- Pivot for a small flight camera, one on each side. The pilot tilts the camera by hand, and it must hold its angle in flight.
- Datum: side face of the camera, on the pivot axis. The camera has an M2 thread here, 5 mm deep.
- The canopy side plate starts 9 mm out, is 1.5 mm thick and has a 6.8 mm hole on the axis.
- The camera weighs 12 g and sees 6 g, so 0.7 N is shared by two pivots.
- A propeller passes outside the plate: stand out no more than 1.5 mm.
- Made 600 times a year.

The load is tiny, so friction can hold the angle if the fit is repeatable. I mould the bush in TPU and make it slightly too big where it grips.

The body is 8.5 mm across and 9.3 mm long in a 9 mm gap, so its shoulder presses on the plate. A 7.0 mm spigot turns in the 6.8 mm hole and stands about 0.6 mm outside. I estimate 0.14 N m for the pair, to be tested.

An M2 x 8 screw fixes the bush to the camera. From outside the plate it would be too short, so its head sits deep in a 4.2 mm bore, on a floor 4 mm thick. Drawn 0.4 mm into the floor, it reaches 4.4 mm into the 5 mm thread.

The mould parts at the shoulder. The body and the bore have 0.5° of draft; the spigot grips, so it has none.

CAD program (build123d, mm):

```python
"""Camera bush."""

from build123d import *

CANOPY_T = 1.5
M2_CLEAR = 2.3
LEAD_IN = 0.4
DRAFT = 0.5  # faces that grip have none
CAGE_W = 40  # between the side plates
BUSH_HOLE = 6.8
FPV_W = 22
BUSH_D = 8.5
BUSH_SQUEEZE = 0.3
BUSH_L = (CAGE_W - FPV_W) / 2 + BUSH_SQUEEZE
BUSH_SPIGOT_D, BUSH_SPIGOT_L = BUSH_HOLE + 0.2, CANOPY_T + 0.6
BUSH_BORE = 4.2
BUSH_FLOOR = 4

with BuildPart() as bush:
    with BuildSketch():
        Circle(BUSH_D / 2)
    extrude(amount=BUSH_L)
    draft(bush.faces().filter_by(GeomType.CYLINDER), Plane.XY.offset(BUSH_L), -DRAFT)
    with BuildSketch(Plane.XY.offset(BUSH_L)):
        Circle(BUSH_SPIGOT_D / 2)
    extrude(amount=BUSH_SPIGOT_L)
    rims = bush.edges().filter_by(GeomType.CIRCLE).sort_by(Axis.Z)
    chamfer([rims[0], rims[-1]], LEAD_IN)
    with BuildSketch(Plane.XY.offset(BUSH_FLOOR)):
        Circle(BUSH_BORE / 2)
    extrude(amount=BUSH_L + BUSH_SPIGOT_L - BUSH_FLOOR, mode=Mode.SUBTRACT)
    draft(bush.faces(Select.LAST).filter_by(GeomType.CYLINDER), Plane.XY.offset(BUSH_FLOOR), DRAFT)
    Hole(M2_CLEAR / 2)

result = bush.part
```
